A breaker's release plate, the cradle, rocks between two steel side plates, and this pin is its axle. All positions are along the pin from its middle, in mm.

Requirements:
- Cradle: 2 thick, centred at 0, bore 3.97. It must stay on centre and square, and turn together with the pin.
- Side plates: 1.5 thick, inner faces at ±11.8, holes Ø3.15, in which the pin turns. They are put on from each end.
- Load: about 120 N across the middle, with a shock each time the cradle is thrown against its stop.
- The case walls stand at ±15.8.
- Life 10,000 operations, greased, indoors at 40 °C.
- 60,000 a year.

The pin needs a stiff middle and thinner ends, a natural shape for cold heading from 23MnB4.

The body is Ø4, so the cradle's 3.97 bore is a press fit. A collar, Ø5.5 x 1.5, begins 1 mm from the middle: the cradle is pressed up to it and is then centred without a gauge. Chamfers of 0.3 lead the body in.

The body is 23.2 long, which leaves 0.2 at each side plate. Its shoulders keep the cradle in line. Ø3 journals run in the plates with 0.15 of play, and end at ±13.5, just through them and well clear of the walls.

The load bends the pin most at the cradle: 60 N x 12.55 = 750 N mm, or 120 MPa in Ø4. At the journals' roots it is about 20 MPa. Both leave room for the shocks.

The part in FreeCAD (millimetres):

```python
"""Cradle pin."""

import FreeCAD as App
import Part
from FreeCAD import Vector

SHEET = 1.5
PIN_D = 3
SPACER_D = 4
END_PLAY = 0.2
LEAD_IN = 0.3
FRAME_W = 23.6
CRADLE_T = 2
CRADLE_COLLAR_D = 5.5
CRADLE_COLLAR_H = 1.5


def rod(d, z0, z1):
    return Part.makeCylinder(d / 2, z1 - z0, Vector(0, 0, z0))


spacer_end = FRAME_W / 2 - END_PLAY
pin_end = FRAME_W / 2 + SHEET + END_PLAY

spacer = rod(SPACER_D, -spacer_end, spacer_end)
spacer = spacer.makeChamfer(LEAD_IN, [e for e in spacer.Edges if isinstance(e.Curve, Part.Circle)])
pin = spacer.multiFuse([
    rod(PIN_D, -pin_end, pin_end),
    rod(CRADLE_COLLAR_D, CRADLE_T / 2, CRADLE_T / 2 + CRADLE_COLLAR_H),
]).removeSplitter()

result = pin
Part.show(result)
```
